Design the bladed wheel of a centrifugal laptop fan. Datum: its axis and the closed outer face of its steel hub cup, z = 0.

- Cup: 24 across, 4.7 high, outer corner radius 2.1, with three 1.2 holes through its wall at z = 3.2.
- Housing faces at z = -0.1 and 7.0; the second has a bead 0.15 high at radius 30. Air enters through both, within radii 22.5 and 25.7.
- Housing tongue at radius 33.25.
- The bearing lets the rim tilt 0.1 and the rotor drop 0.15 towards the first face. At least 0.3 must remain to each face.
- 4,200 rpm, anticlockwise seen from high z; about 1 litre of air a second.
- The moulders fill walls of 0.8 and up.
- 300,000 a year, balanced.

Blades this many and this small are best moulded. PBT-GF30 goes straight onto the steel cup, and plastic in the cup's three holes keys it.

The wheel is 63 across, 1.75 from the tongue. Blades run from z = 0.6 to 6.3, 0.7 from each face; with bead, tilt and drop at their worst, about 0.45 remains.

Both inlets lie over the blades' roots. There the blades are only 2 high, so air passes above and below them; they ramp up between radii 21 and 24. They sweep back 44° from hub to tip.

Blades are 0.8 at the edges and 0.85 in the middle, from 0.5° of draft either way. They leave the hub about 40° off the radius, so each takes 0.85 / cos 40° = 1.1 of the 88 mm round it. 94 of them would need 103 and run into each other. So 47 are full length and 47 start near the rim. A ring 0.8 thick at mid-height ties the tips and takes the balancing putty.

The part in CadQuery (millimetres):

```python
"""Impeller. Its origin is the hub shell's. The finished rotor is balanced with dabs of putty on the tip ring."""

from math import cos, radians, sin, tan
import cadquery as cq

HEIGHT = 8
DRAFT = 1
HUB_R = 14
IMPELLER_R, IMPELLER_Z, IMPELLER_H, RIM_W, RIM_T = 31.5, 1.1, 5.7, 1.5, 0.8
BLADE_COUNT, BLADE_T, BLADE_DRAFT = 47, 0.8, 0.5  # at the thinnest wall that fills, every second blade starts near the rim
BLADE_LINE = [(13.5, 0), (18, -15.5), (22, -31.5), (31, -44)]  # radius and angle
SHORT_BLADE = 0.4  # its share of the outer arc
ROOT_H, BLADE_RAMP = 2, (21, 24)  # within the inlets the blades are low, and the air passes over and under them
SHELL_Z, SHELL_T, SHELL_R, SHELL_H, SHELL_CORNER = 0.5, 0.7, 12, 4.7, 1.4
SHELL_COLLAR, SHELL_PILOT, SHELL_KEYS, SHELL_KEY_D, SHELL_KEY_Z = 0.6, 1.9, 3, 1.2, 3.2
SHELL_BORE = 1.97


def polar(radius, angle):
    return radius * cos(radians(angle)), radius * sin(radians(angle))


def shell_form(inset, height):
    """The hub shell's outside (inset 0) or the room in it (inset = thickness)."""
    return (
        cq.Workplane(origin=(0, 0, inset))
        .circle(SHELL_R - inset)
        .extrude(height - inset)
        .faces("<Z")
        .edges()
        .fillet(SHELL_CORNER + SHELL_T - inset)
    )


def make_hub_shell():
    shell = (
        shell_form(0, SHELL_H)
        .cut(shell_form(SHELL_T, SHELL_H))
        .union(cq.Workplane().circle((SHELL_PILOT + SHELL_T) / 2).extrude(SHELL_T + SHELL_COLLAR))
        .cut(cq.Workplane().circle(SHELL_BORE / 2).extrude(SHELL_H))
    )
    key = (
        cq.Workplane("YZ", origin=(SHELL_R, 0, SHELL_KEY_Z))
        .circle(SHELL_KEY_D / 2)
        .extrude(2 * SHELL_T, both=True)
    )
    for i in range(SHELL_KEYS):
        shell = shell.cut(key.rotate((0, 0, 0), (0, 0, 1), i * 360 / SHELL_KEYS))
    return shell


foot = IMPELLER_Z - SHELL_Z
middle = (0, 0, foot + IMPELLER_H / 2)
root, bow, turn, tip = (polar(*point) for point in BLADE_LINE)
half_t = BLADE_T / 2 + IMPELLER_H / 2 * tan(radians(BLADE_DRAFT))

line = (
    cq.Workplane(origin=middle)
    .moveTo(*root)
    .threePointArc(bow, turn)
    .tangentArcPoint(tip, relative=False)
)
outer = line.val()
long_blade = line.offset2D(half_t).extrude(IMPELLER_H / 2, both=True, taper=BLADE_DRAFT)

short_start, short_mid = (
    outer.positionAt(share).toTuple()[:2] for share in (1 - SHORT_BLADE, 1 - SHORT_BLADE / 2)
)
short_blade = (
    cq.Workplane(origin=middle)
    .moveTo(*short_start)
    .threePointArc(short_mid, tip)
    .offset2D(half_t)
    .extrude(IMPELLER_H / 2, both=True, taper=BLADE_DRAFT)
    .rotate((0, 0, 0), (0, 0, 1), 180 / BLADE_COUNT)
)

low_r, full_r = BLADE_RAMP
inlet = (
    cq.Workplane("XZ", origin=middle)
    .polyline([(0, ROOT_H / 2), (low_r, ROOT_H / 2), (full_r, IMPELLER_H / 2), (full_r, HEIGHT), (0, HEIGHT)])
    .close()
    .revolve(360, (0, 0, 0), (0, 1, 0))
)
blades = long_blade.union(short_blade).cut(inlet).cut(inlet.mirror("XY", middle))

hub = (
    cq.Workplane("XZ")
    .polyline([
        (0, foot),
        (HUB_R - IMPELLER_H / 2 * tan(radians(DRAFT)), foot),
        (HUB_R, middle[2]),
        (HUB_R - (SHELL_H - middle[2]) * tan(radians(DRAFT)), SHELL_H),
        (0, SHELL_H),
    ])
    .close()
    .revolve(360, (0, 0, 0), (0, 1, 0))
    .cut(shell_form(SHELL_T, SHELL_H))
    .cut(make_hub_shell())
    .cut(cq.Workplane().circle(SHELL_R / 2).extrude(HEIGHT))
)

# ring that ties the blade tips
ring = (
    cq.Workplane(origin=middle)
    .circle(IMPELLER_R)
    .circle(IMPELLER_R - RIM_W)
    .extrude(RIM_T / 2, both=True)
)

all_blades = (
    cq.Workplane()
    .polarArray(0, 0, 360, BLADE_COUNT)
    .eachpoint(lambda loc: blades.val().moved(loc))
)

result = hub.union(ring).union(all_blades)
```
